In each half of a search drone's centre wing, two ribs 43 mm apart hold the sockets of a front and a rear rotor boom between them, and this is the inner one; 100 are needed a year. From a datum on the chord plane midway between the rotors, y aft and z up, it meets a bonded carbon sleeve 18 mm across at y 38, z 1, socket tenons 8 mm long and 4 mm high at y -99 and 99, z -3, a front spar's tenon 3 x 10 mm at y -146, z 3, and the end of a main spar at y 27.5, while the skins' inner faces leave it 24.3 mm above and 12.3 mm below the datum at y -96, 15.6 and 14.6 mm at y 14, and 3.9 and 9.9 mm at y 106. Three motor leads, each 2.8 mm thick, pass through it side by side at y -69, z -6, three more at y 72, z -6, and the outer wing's thinner leads at about y -56, z 3. Each rotor pushes up with as much as 31 N at y -440 or 440, and the sleeve takes the moment.

The front rotor's moment at the sleeve is 31 N x 478 mm, or 7.4 N m for each of the two ribs. The section is weakest there, because the 18.1 mm sleeve hole leaves only about 2 mm of rib above it. With 22 mm between the strips above and below, the upper one, 2.1 x 3 mm, sees about 53 MPa if the sleeve gives no help.

That is near the strength of thin plywood, but under a quarter of the yield of 6061-T6. So the rib is 3 mm aluminium sheet, in one piece from the front spar past the rear socket's tenon.

Every feature goes straight through, so a laser cuts the whole outline. The slots for spar and socket tenons are 0.3 mm larger than the tenons, which gives 0.15 mm of adhesive on each face. The rim follows the skins with the same bond line.

Five windows take out weight and leave strips about 3 mm deep along the skins. The second and the fifth from the front also pass the leads, so their edges are deburred. Bare 6061 stands the weather, but not carbon against it in the damp, and the hole leaves only 0.05 mm for adhesive round the sleeve. A sleeve that lies to one side would touch bare metal and corrode it. So the rib, once cut and deburred, at this hole too, is anodised all over, 10 µm thick, and left unsealed so that the adhesive holds. The film grows outward by at most half its thickness, so the hole still leaves 0.045 mm round the sleeve. In the bath the rib hangs by the edge of its first window, since the clip leaves a small bare spot, which must stay clear of the carbon.

CAD program (CadQuery, mm):

```python
"""Boom rib, drawn flat: from the brief's datum x runs aft and y up, and z runs through the sheet from its middle."""

import math
import cadquery as cq

SIDES = (1, -1)  # left, right; also upper, lower
PLY, GLUE = 3, 0.15  # ribs and bond line
SKIN = 0.95
INNER = SKIN + GLUE  # depth of whatever is bonded under the skin
CREASE_X = 150
SEAM_X = 332
TIP_X = 918
NOSE_Y, LEAD_Y, TRAIL_Y, TAIL_Y, CONE_END_Y = -380, -170, 198, 222, 293
CHORD = TRAIL_Y - LEAD_Y
SWEEP = 30
EDGE = 1.2  # half of the trailing edge's thickness
LEAD = ((-15, -378), (0, NOSE_Y), (15, -378), (30, -371), (44, -358), (56, -338), (66, -311), (77, -278), (90, -244), (106, -213), (127, -187), (CREASE_X, LEAD_Y))
TRAIL = ((-40, 232), (0, 236), (40, 232), (60, TAIL_Y), (80, 210), (108, 202), (CREASE_X, TRAIL_Y), (SEAM_X, TRAIL_Y))
OUTER_TRAIL = ((300, TRAIL_Y), (SEAM_X, TRAIL_Y), (420, 199), (500, 210), (600, 236), (700, 268), (TIP_X, 338), (950, 348))
AEROFOIL = ((0, 0, 0, 0, 0), (2, 9, 6, 8, 5), (6, 16, 9.5, 9, 4), (12, 22, 12, 5, 2), (20, 25, 13, 2, 2), (27, 25, 14, 1, 3),
            (40, 21, 15, 4, 5), (50, 16, 15, 7, 8), (62, 10, 14, 10, 9), (75, 4, 10, 9, 8), (87, 1.5, 5, 5, 5), (100, 0, 0, 0, 0))
BODY = ((NOSE_Y, 1, 0, 0, 3), (-372, 26, 5, 5, 3), (-357, 44, 14, 15, 3.5), (-338, 55, 22, 26, 4), (-305, 67, 32, 38, 4),
        (-255, 83, 41, 48, 4), (-200, 92, 47, 52, 4.5), (-150, 94, 49, 52, 4.5), (-90, 94, 47, 52, 4.5), (15, 92, 38, 47, 4),
        (100, 86, 31, 38, 3.3), (170, 70, 26, 29, 2.8), (TAIL_Y, 52, 24, 24, 2.4), (250, 42, 23, 23, 2.4), (CONE_END_Y, 30, 21, 21, 2.4))
BOOM_X = 309
SOCKET_TENON, SOCKET_TENON_AT = (8, 4), (99, -3)  # into the rib on each side
FRONT_SPAR_Y = -146
SPAR_TENON = 10
SPAR_TENON_Z = 3
END_RIB_X = SEAM_X - PLY / 2
BOOM_RIB_X = 2 * BOOM_X - END_RIB_X
JOINER_Y = 38
JOINER_Z = 1
JOINER_SLEEVE = 18


def slopes(rows, column):
    rates = [(b[column] - a[column]) / (b[0] - a[0]) for a, b in zip(rows, rows[1:])]
    return [r[0] for r in rows], [rates[0], *(2 * p * q / (p + q) if p * q > 0 else 0 for p, q in zip(rates, rates[1:])), rates[-1]]


def curve(rows, at, column=1):
    """A fair curve through a column of a table, which never overshoots its rows."""
    places, rates = slopes(rows, column)
    k = min(max(sum(place <= at for place in places) - 1, 0), len(rows) - 2)
    step = places[k + 1] - places[k]
    t = min(max((at - places[k]) / step, 0), 1)
    return ((1 + 2 * t) * rows[k][column] + t * step * rates[k]) * (1 - t) ** 2 + ((3 - 2 * t) * rows[k + 1][column] + (t - 1) * step * rates[k + 1]) * t * t


ROUND_NOSED = tuple((math.sqrt(row[0] / 100), *row[1:]) for row in AEROFOIL)


def aerofoil(u, side, size=1.0):
    """Height of the section at the share u of its chord."""
    return size * curve(ROUND_NOSED, math.sqrt(u), 1 if side > 0 else 2) + EDGE * u


def edges_at(x, outer):
    """Leading and trailing edge of the outer wing or of the centre section."""
    if outer:
        return LEAD_Y + (x - SEAM_X) * math.tan(math.radians(SWEEP)), curve(OUTER_TRAIL, x)
    return curve(LEAD, abs(x)), curve(TRAIL, abs(x))


def hump(x, y, side, half):
    return curve(BODY, y, 2 if side > 0 else 3) * max(1 - (abs(x) / half) ** curve(BODY, y, 4), 0) ** 1.5


def height(x, y, side, outer=False):
    """Distance of the upper or lower surface from the chord plane: wing and body, blended."""
    lead, trail = edges_at(x, outer)
    u = min(max((y - lead) / (trail - lead), 0), 1)
    if outer:
        return aerofoil(u, side, (trail - lead) / CHORD)
    fairing = max(1 - (x / CREASE_X) ** 2, 0) ** 2 * curve(ROUND_NOSED, math.sqrt(u), 3 if side > 0 else 4)
    return math.hypot(aerofoil(u, side) + fairing, hump(x, y, side, curve(BODY, y)))


def inside(x, y, side, depth=INNER):
    """The same for the surface that lies depth under the skin's outside."""
    outer = x > SEAM_X
    lean_x, lean_y = (height(x + dx, y + dy, side, outer) - height(x - dx, y - dy, side, outer) for dx, dy in ((0.5, 0), (0, 0.5)))
    lean = max(math.hypot(lean_x, lean_y), 1e-9)
    turns = (math.atan(lean) * share for share in (0.9, 1, 1.1, 1.2, 1.35))
    return min(height(x - lean_x / lean * depth * math.sin(a), y - lean_y / lean * depth * math.sin(a), side, outer) - depth * math.cos(a) for a in turns)


def contour(start, end, side, x=None, y=None, thick=PLY, depth=INNER):
    """Points under the skin along a rib at x or a former at y, clear of it on both faces."""
    count = max(round(abs(end - start) / (14 if y is None else 6)), 8)
    shares = [k / count for k in range(count + 1)]
    places = [start + (end - start) * (s if x is None else s * s * (2 - s)) for s in shares]
    return [(v, side * min(inside(*((v, y + d) if x is None else (x + d, v)), side, depth) for d in (-thick / 2, thick / 2))) for v in places]


def rib_outline(start, end, top=None, **where):
    """The room between the shells, or between the lower one and the level top."""
    lower = contour(start, end, -1, **where)
    upper = contour(start, end, 1, **where) if top is None else [(start, top), (end, top)]
    outline = cq.Workplane("XY").spline(lower).lineTo(*upper[-1])
    if top is None:
        outline = outline.spline(upper[-2::-1], includeCurrent=True)
    else:
        outline = outline.lineTo(*upper[0])
    return outline.close()


def rib_window(start, end, margin, **where):
    places = (start, (start + end) / 2, end)
    level = lambda v, side: contour(v, v + 1, side, depth=INNER + margin, **where)[0][1]
    corners = [(v, level(v, side)) for side in (-1, 1) for v in places[::-side]]
    return cq.Sketch().polygon([*corners, corners[0]]).vertices("<X or >X").fillet(2.5)


def plate(outline, thick=PLY):
    """A flat piece, about its middle plane."""
    return outline.extrude(thick / 2, both=True)


def socket_rib(rib, windows):
    for start, end in windows:
        rib = rib.cut(below.placeSketch(rib_window(start, end, 3, x=BOOM_RIB_X)).extrude(2 * PLY))
    sockets = (
        below.pushPoints([(end * SOCKET_TENON_AT[0], SOCKET_TENON_AT[1]) for end in SIDES])
        .rect(*(size + 2 * GLUE for size in SOCKET_TENON))
        .extrude(2 * PLY)
        .edges("|Z")
        .fillet(0.5)
    )
    return rib.cut(sockets)


below = cq.Workplane("XY", origin=(0, 0, -PLY))  # cutters start clear of the sheet

spar_slot = below.center(FRONT_SPAR_Y, SPAR_TENON_Z).rect(PLY + 2 * GLUE, SPAR_TENON + 2 * GLUE).extrude(2 * PLY)
joiner_hole = below.center(JOINER_Y, JOINER_Z).circle(JOINER_SLEEVE / 2 + 0.05).extrude(2 * PLY)  # before anodising, which keeps the carbon sleeve off bare metal

rib = plate(rib_outline(LEAD_Y + 5, 150, x=BOOM_RIB_X)).cut(spar_slot).cut(joiner_hole)

result = socket_rib(rib, ((-136, -110), (-88, -48), (-42, -14), (-8, 20), (54, 88)))
```
